A suction gripper hangs under a robot's tool flange, and it needs distance from it. Air fittings on the gripper's yoke rise 50 mm above the plate, and their hose needs at least another 40 mm below the flange to bend away.

The tool face is the datum. It follows ISO 9409-1-80-6-M8: a 50 mm pilot recess 6 mm deep, six M8 threads 14 mm deep on an 80 mm circle, and an 8 mm dowel on the same circle, midway between two threads and standing out by 6 mm. The flange is 110 mm across. The yoke below is a 15 mm plate with six M8 clearance holes on 80 mm, turned by 30° from the flange's threads.

Gripper and carton weigh 50 kg together, and the wrist can put up to 217 N m through the joint. The spacer's own weight comes off the payload, so keep it light. 300 a year.

I turn it from hollow 6061-T6 bar, 100 mm across. It is 100 long between its faces, and 105 with its pilot. That leaves 50 mm between the air fittings and the flange, where 40 is asked. The 44 mm bore takes out metal that would only cost payload.

A 5 mm high pilot centres it in the flange, and an 8.05 mm hole takes the dowel.

Screws right through 100 mm of aluminium would be long and awkward. Instead the six holes for the flange are counterbored 82 mm deep from below, which leaves an 18 mm land. An M8 × 30 then reaches 12 mm into the flange's threads. The counterbores leave 3 mm of wall outside.

Between them, turned by 30°, six M8 threads 18 mm deep take the yoke's screws. At 217 N m the worst screw sees 4 × 217 / (6 × 0.08) = 1.8 kN, which is little for an M8.

The part in FreeCAD (millimetres):

```python
"""Gripper spacer."""

import math

import FreeCAD as App
import Part
from FreeCAD import Vector

FLANGE_PCD = 80
FLANGE_PILOT = 50
SPACER_D, SPACER_L, SPACER_BORE = 100, 100, 44
SLIP = 0.05
THREADS = {3: (0.5, 3.4, 5.5, 6, 2.5), 4: (0.7, 4.5, 7, 8, 3), 5: (0.8, 5.5, 8.5, 10, 4), 6: (1, 6.6, 10, 11, 5), 8: (1.25, 9, 13, 14, 6),
           10: (1.5, 11, 16, 17, 8), 12: (1.75, 13.5, 18, 20, 10), 16: (2, 17.5, 24, 26, 14), 20: (2.5, 22, 30, 33, 17)}
UP, DOWN = Vector(0, 0, 1), Vector(0, 0, -1)


def circle(pcd, count, z, start=0):
    """Places on a bolt circle."""
    angles = [math.radians(start + 360 * k / count) for k in range(count)]
    return [Vector(pcd / 2 * math.cos(a), pcd / 2 * math.sin(a), z) for a in angles]


def blind(place, d, depth, way):
    """A drilled hole with the cone of the drill's point at its end."""
    return [Part.makeCylinder(d / 2, depth, place, way),
            Part.makeCone(d / 2, 0, 0.3 * d, place + way * depth, way)]


def tapped(places, thread, depth, way):
    pitch = THREADS[thread][0]
    drill_d = round(thread - pitch + 0.01, 1)
    tools = []
    for place in places:
        tools.append(Part.makeCylinder(thread / 2, depth, place, way))
        tools += blind(place, drill_d, depth + 3 * pitch, way)
    return tools


def passed(places, thread, depth, well, way):
    """Clearance holes; well: depth of a counterbore."""
    tools = []
    for place in places:
        tools.append(Part.makeCylinder(THREADS[thread][3] / 2, well, place, way))
        tools.append(Part.makeCylinder(THREADS[thread][1] / 2, depth + 1, place, way))  # 1 mm beyond the far face
    return tools


def turned(outline, tools):
    """A round piece from its half section and its holes."""
    points = [Vector(u, 0, v) for u, v in outline]
    profile = Part.Face(Part.makePolygon(points + points[:1]))
    piece = profile.revolve(Vector(0, 0, 0), UP, 360)
    return piece.cut(tools).removeSplitter()


def spacer_outline():
    r, pilot, bore = SPACER_D / 2, (FLANGE_PILOT - SLIP) / 2, SPACER_BORE / 2
    return [(bore, -SPACER_L), (r - 1, -SPACER_L), (r, 1 - SPACER_L), (r, -1), (r - 1, 0), (pilot, 0), (pilot, 4.5), (pilot - 0.5, 5), (bore, 5)]


def spacer_holes():
    dowel = circle(FLANGE_PCD, 1, 0, 30)[0]
    return (passed(circle(FLANGE_PCD, 6, -SPACER_L), 8, SPACER_L, SPACER_L - 18, UP)
            + tapped(circle(FLANGE_PCD, 6, -SPACER_L, 30), 8, 18, UP)
            + blind(dowel, 8.05, 10, DOWN))


result = turned(spacer_outline(), spacer_holes())
Part.show(result)
```
